Between a gearbox and its servo motor stands this spacer, 44 mm from face to face, which aligns the two and carries the motor's 10.5 N m reaction and its 4.9 kg overhang. Measured from the gearbox face, a round boss 57.98 mm across enters by 13 mm, and four M4 × 30 screws on an 82 mm circle must reach 9 mm into threads that begin 5 mm ahead of the face; at the other end the motor brings a 96 mm square flange, an 80 js7 spigot 3 mm long and four M6 screws on a 100 mm circle, at its corners. A coupling whose screw sweeps a 27 mm radius turns inside, and a key must reach that screw from one side, 21 mm behind the gearbox face, in a unit sealed to IP64 and built 5,000 times a year.

The motor's screws need corners and the gearbox end is round, so I start from hollow square 6061-T6 extrusion, 90 across. It is sawn and turned to a round neck 12 mm long, with the corners trimmed to 118.

The bores are a 58 mm seat for the boss, a 66 mm room for the coupling and an 80.04 recess, 4 deep, for the spigot. The recess is held within 0.03 of the seat, because the motor shaft's alignment depends on it.

The M4 heads sit 16 behind the front face, which gives the 9 mm of thread. Their 8 mm counterbores open under the motor flange. They stand at 30 degrees: at 45 they would leave only 2 mm of metal beside the M6 threads, and at 0 one would meet the key's hole.

That hole is 14 across, at shaft height in one flat side, and takes a sealing plug.

The model, in OpenSCAD:

```openscad
// Adapter.

$fn = 192;
eps = 0.01;

EDGE = 0.5;
PITCH = 1;        // M6
TAP_DRILL = 5;    // M6
CLEARANCE = 4.5;  // M4
DRILL_POINT = 140;
BARREL_D = 90;
CASE_PCD = 82;
CASE_ANGLE = 30;
BOSS_D = 58;
ADAPTER_W = 90;
ADAPTER_L = 32;
ADAPTER_CORNERS = 118;
NECK_L = 12;
ADAPTER_ROOM = 66;
RECESS_D = 80.04;
RECESS_L = 4;
CASE_BORE = 8;
CASE_SEAT = 16;
PLUG_HOLE = 14;
PLUG_BACK = 23;
MOUNT_PCD = 100;
MOUNT_THREAD = 6;
MOUNT_DEPTH = 13;

ADAPTER_END = NECK_L + ADAPTER_L;
ADAPTER_NECK_D = BARREL_D - 0.2;
NECK_EDGE = 0.3;

// A child at a point and at the other three quarter turns about the axis.
module pinwheel(r, degrees) {
    for (turn = [0 : 90 : 270])
        rotate([0, 0, degrees + turn])
            translate([r, 0, 0])
                children();
}

// Runs from z = 0 down, and ends in the drill's point.
module blind_hole(d, depth, thread, thread_depth) {
    rotate_extrude()
        polygon([
            [0, eps],
            [thread / 2, eps],
            [thread / 2, -thread_depth],
            [d / 2, -thread_depth],
            [d / 2, -depth],
            [0, -depth - d / 2 / tan(DRILL_POINT / 2)]
        ]);
}

module tapped(thread, depth) {
    blind_hole(TAP_DRILL, depth + 2 * PITCH, thread, depth);
}

module case_hole() {
    translate([0, 0, -eps])
        cylinder(d = CLEARANCE, h = ADAPTER_END + 2 * eps);
    translate([0, 0, CASE_SEAT])
        cylinder(d = CASE_BORE, h = ADAPTER_END - CASE_SEAT + eps);
}

module turned() {
    rotate_extrude()
        polygon([
            // outside
            [ADAPTER_NECK_D / 2 - NECK_EDGE, 0],
            [ADAPTER_NECK_D / 2, NECK_EDGE],
            [ADAPTER_NECK_D / 2, NECK_L],
            [ADAPTER_CORNERS / 2 - EDGE, NECK_L],
            [ADAPTER_CORNERS / 2, NECK_L + EDGE],
            [ADAPTER_CORNERS / 2, ADAPTER_END - EDGE],
            [ADAPTER_CORNERS / 2 - EDGE, ADAPTER_END],
            // inside
            [RECESS_D / 2 + EDGE, ADAPTER_END],
            [RECESS_D / 2, ADAPTER_END - EDGE],
            [RECESS_D / 2, ADAPTER_END - RECESS_L],
            [ADAPTER_ROOM / 2, ADAPTER_END - RECESS_L],
            [ADAPTER_ROOM / 2, NECK_L],
            [BOSS_D / 2, NECK_L],
            [BOSS_D / 2, EDGE],
            [BOSS_D / 2 + EDGE, 0]
        ]);
}

module adapter() {
    difference() {
        intersection() {
            translate([-ADAPTER_W / 2, -ADAPTER_W / 2, -1])
                cube([ADAPTER_W, ADAPTER_W, ADAPTER_END + 2]);
            turned();
        }

        pinwheel(CASE_PCD / 2, CASE_ANGLE)
            case_hole();

        translate([0, 0, ADAPTER_END])
            pinwheel(MOUNT_PCD / 2, 45)
                tapped(MOUNT_THREAD, MOUNT_DEPTH);

        // way to the clamp screw
        translate([0, 0, ADAPTER_END - PLUG_BACK])
            rotate([0, -90, 0])
                cylinder(d = PLUG_HOLE, h = ADAPTER_W);
    }
}

adapter();
```
